Between a kiosk's robot and its customers is a small tunnel on a counter. At its robot end I need the wall that carries a sliding door. Datum: tunnel's centre, counter's top.

The tunnel, 168 mm wide and 224 mm high, with its upper corners rounded to 4 mm outside, passes through the wall. The door runs on a rail 241 mm up, with M3 screws every 75 mm from x −20 to 280. Shut, the door covers x −100 to 115; it opens 200 mm toward +x. Its drive's bracket has M4 screws at x 400, 114 and 186 mm up, and pulls with up to 90 N. A door switch has M4 screws at x −109, 108 and 152 mm up.

A customer can push the door with 100 N; assume the rail takes it all. Spilt drinks, daily wiping. One a kiosk, 100 a year.

Rail, drive and switch have to line up, so I put all their threads in one flat plate. It is laser cut from 304, which stands spills and wiping, then drilled and tapped.

Thickness comes from the threads and the push. At 4 mm an M4 has nearly six turns and an M3 eight, so no nuts are needed behind. The narrow place is the strip above the opening, 33.8 mm high. Taken alone, 100 N in the middle of 168 mm bends it with 4.2 N m, about 47 MPa at mid-span. The tunnel's roof, welded to it, helps further.

The opening is 168.4 mm wide and 224.2 mm high, so the tunnel slips in before welding. The plate runs from x −125 to 420: far enough left for the switch, and far enough right to carry rail and drive. It ends 258 mm up, 17 mm above the rail's centre. The top corners are rounded to 8 mm, as hands pass them in cleaning. That rounds only the outline: the laser leaves the edges themselves sharp, and they could cut a wiping hand. So the top and end edges, round the corners too, are broken by 0.3 mm on both faces. The tunnel and the counter cover the other edges, which stay square.

The model, in build123d:

```python
"""Pickup wall, drawn flat on XY: x = 0 is the tunnel's centre, y points up with the counter's top at y = 550, and z = 0 is the face that carries the rail."""

import math
from functools import cache
from build123d import *

X, Y, Z = Vector(1, 0, 0), Vector(0, 1, 0), Vector(0, 0, 1)
EDGE_BREAK = 0.3  # on the cut edges that a hand meets
HALF_D = 650
SKIN = 1.5
IN_Y = HALF_D - SKIN
SWITCH_PITCH = 44
HATCH_PLATE_T = 6
RAIL_Z = 300
RAIL_PITCH = 75
CARRIAGE_Z = 580
SHUTTER_Z = (535, 766)
HATCH_BACK = -IN_Y + HATCH_PLATE_T
LIFT_Y = -606
LIFT_Z = 276
LIFT_SCREWS = [(x, 250) for x in (-36, 36)]
PICKUP_W, PICKUP_H, PICKUP_BACK, PICKUP_WALL_T, PICKUP_WALL_X, PICKUP_TOP = 168, 224, -481, 4, (-125, 420), 808
PICKUP_DOOR_X = (-100, 115)
PICKUP_CARRIAGE = (10, 791)
PICKUP_SCREW_Z = 700
PICKUP_SWITCH = (-109, 680)
COUNTER_Z = 550


def frame(at, z=Z, x=None):
    z = Vector(z)
    return Location(Plane(Vector(at), Vector(x) if x else (X if abs(z.X) < 0.9 else Z), z))


def polar(radius, degrees):
    return radius * math.cos(math.radians(degrees)), radius * math.sin(math.radians(degrees))


def around(diameter, count, start=None):
    """Points on a bolt circle, half a step off the axes unless start is given."""
    return [polar(diameter / 2, (180 / count if start is None else start) + 360 * k / count) for k in range(count)]


def outline(*corners):
    """A face in XY through corners (x, y) or (x, y, radius)."""
    points, spans = [Vector(c[0], c[1]) for c in corners], []
    for k, (p, corner) in enumerate(zip(points, corners)):
        radius = corner[2] if len(corner) > 2 else 0
        a, b = (points[k - 1] - p).normalized(), (points[(k + 1) % len(points)] - p).normalized()
        half = math.radians(a.get_angle(b)) / 2
        back = radius / math.tan(half) if radius else 0
        spans.append((p + a * back, p + (a + b).normalized() * (radius / math.sin(half) - radius) if radius else None, p + b * back))
    edges = [Edge.make_three_point_arc(*s) for s in spans if s[1]]
    edges += [Edge.make_line(s[2], t[0]) for s, t in zip(spans, spans[1:] + spans[:1]) if (s[2] - t[0]).length > 1e-6]
    face = Face(Wire(edges))
    return face if face.normal_at().Z > 0 else -face


def disc(diameter, at=(0, 0)):
    return Face(Wire.make_circle(diameter / 2, Plane((*at, 0))))


HERE = Location()


def raise_(sketches, z0, z1, at=HERE, mode=Mode.ADD):
    """Extrudes sketches from z0 to z1 of a frame."""
    sketches = sketches if isinstance(sketches, list) else [sketches]
    extrude([at * Pos(0, 0, z0) * s for s in sketches], z1 - z0, dir=Plane(at).z_dir, mode=mode)


def sink(sketches, z0, z1, at=HERE):
    raise_(sketches, z0, z1, at, Mode.SUBTRACT)


def plate(shape, t, *cuts):
    """A flat piece on XY, less its holes and windows."""
    with BuildPart() as part:
        raise_(shape, 0, t)
        if cuts:
            sink(list(cuts), 0, t)
    return part.part


def discs(diameter, points, at=(0, 0)):
    return [disc(diameter, (at[0] + x, at[1] + y)) for x, y in points]


RAIL_SCREWS = [RAIL_Z + 10 + RAIL_PITCH * k for k in range(5)]
PICKUP_RAIL = frame((PICKUP_CARRIAGE[0] + CARRIAGE_Z, PICKUP_BACK, PICKUP_CARRIAGE[1]), Y, -Z)
PICKUP_LIP = frame((PICKUP_DOOR_X[1], PICKUP_BACK + LIFT_Y - HATCH_BACK, PICKUP_SCREW_Z), -X, Z)
PICKUP_MOTOR = PICKUP_LIP * Pos(0, 0, LIFT_Z - SHUTTER_Z[0])
PICKUP_BRACKET_SCREWS = [(PICKUP_MOTOR.position.X + LIFT_Z - z, PICKUP_SCREW_Z + x) for x, z in LIFT_SCREWS]


@cache
def make_pickup_wall():
    (x0, x1), half, lintel = PICKUP_WALL_X, PICKUP_W / 2 + 0.2, COUNTER_Z + PICKUP_H + 0.2
    shape = outline((x0, COUNTER_Z), (-half, COUNTER_Z), (-half, lintel, 4), (half, lintel, 4), (half, COUNTER_Z), (x1, COUNTER_Z), (x1, PICKUP_TOP, 8), (x0, PICKUP_TOP, 8))
    threads = discs(3, [(PICKUP_RAIL.position.X - z, PICKUP_CARRIAGE[1]) for z in RAIL_SCREWS]) + discs(4, PICKUP_BRACKET_SCREWS) + discs(4, around(SWITCH_PITCH, 2, 90), PICKUP_SWITCH)
    with BuildPart() as part:
        add(plate(shape, PICKUP_WALL_T, *threads))
        rims = [e for f in part.faces().filter_by(Plane.XY) for e in f.edges()]
        # The top and the ends; the tunnel and the counter cover the rest
        chamfer([e for e in rims if e.center().Y > PICKUP_TOP - 5 or not x0 + 5 < e.center().X < x1 - 5], EDGE_BREAK)
    return part.part


result = make_pickup_wall()
```
